Fifteen joints of a robot hand have a cord pulley fixed to their link, and the ends of one or two cords must be held there so that a technician can free them without taking the joint apart. 3,000 of these anchors are used a year.

- The cords end in spliced eyes, which lie in the pulley's groove, 1.5 mm wide, between two 0.5 mm flanges. The pulley is 2.5 wide, with a 1.5 mm hole through both flanges.
- The pulley lies flat against the link's cheek, which is 2.3 to 2.7 thick and can be threaded.
- Outside the cheek stands a fork, 0.35 to 0.55 away. The only way in or out is an opening in it, at most joints a 2.2 mm hole, which comes into line when the joint is bent.
- A stalled motor pulls up to 203 N on one eye.
- Nothing may rub or cut the braid.

The 2.2 mm hole rules out a head, so this is a headless M2 screw with a smooth tip. The tip is 1.5 mm thick: it fits the pulley and just passes the core of the M2 thread. At 2.5 mm long it reaches through both flanges, and the eyes lie on a plain cylinder instead of a thread. Its end is chamfered to find the eyes.

The thread is 2.3 mm long, as thick as the thinnest cheek, so it never stands out toward the fork.

At worst 203 N bear on the middle of a 2 mm span between the flanges. That is 100 N mm on 0.33 mm³, or about 305 MPa. Bar of 42CrMo4, bought quenched and tempered, carries this with ample margin and can still be turned, so no heat treatment follows. Each screw is finished in one chucking, with a 0.9 mm hexagon socket broached 1.2 mm deep, and then blackened.

CAD program (build123d, mm):

```python
"""Anchor screw."""

from types import SimpleNamespace as Sizes
from build123d import *

LEAD_IN = 0.3  # twice the chamfer on the tip's end
PULLEY_W = 2.5
DRIVE_PIN = 1.5
ANCHOR_SCREW = Sizes(thread=2, length=2.3, key=0.9, key_deep=1.2, access=2.2)


def outline(points, mode=Mode.ADD):
    """A polygon in the open sketch."""
    area = sum(a[0] * b[1] - a[1] * b[0] for a, b in zip(points, points[1:] + points[:1]))
    Polygon(*(points if area > 0 else points[::-1]), align=None, mode=mode)


def turned(points):
    """The half section (radius, z) of a round piece."""
    with BuildSketch(Plane.XZ) as section:
        outline(points)
    return section.sketch


a, top = ANCHOR_SCREW, PULLEY_W + ANCHOR_SCREW.length
with BuildPart() as screw:
    revolve(turned([(0, 0), (DRIVE_PIN / 2 - LEAD_IN / 2, 0), (DRIVE_PIN / 2, LEAD_IN / 2), (DRIVE_PIN / 2, PULLEY_W), (a.thread / 2, PULLEY_W), (a.thread / 2, top), (0, top)]), Axis.Z)
    with BuildSketch(Plane.XY.offset(top)):
        RegularPolygon(a.key / 2, 6, major_radius=False)
    extrude(amount=-a.key_deep, mode=Mode.SUBTRACT)

result = screw.part
```
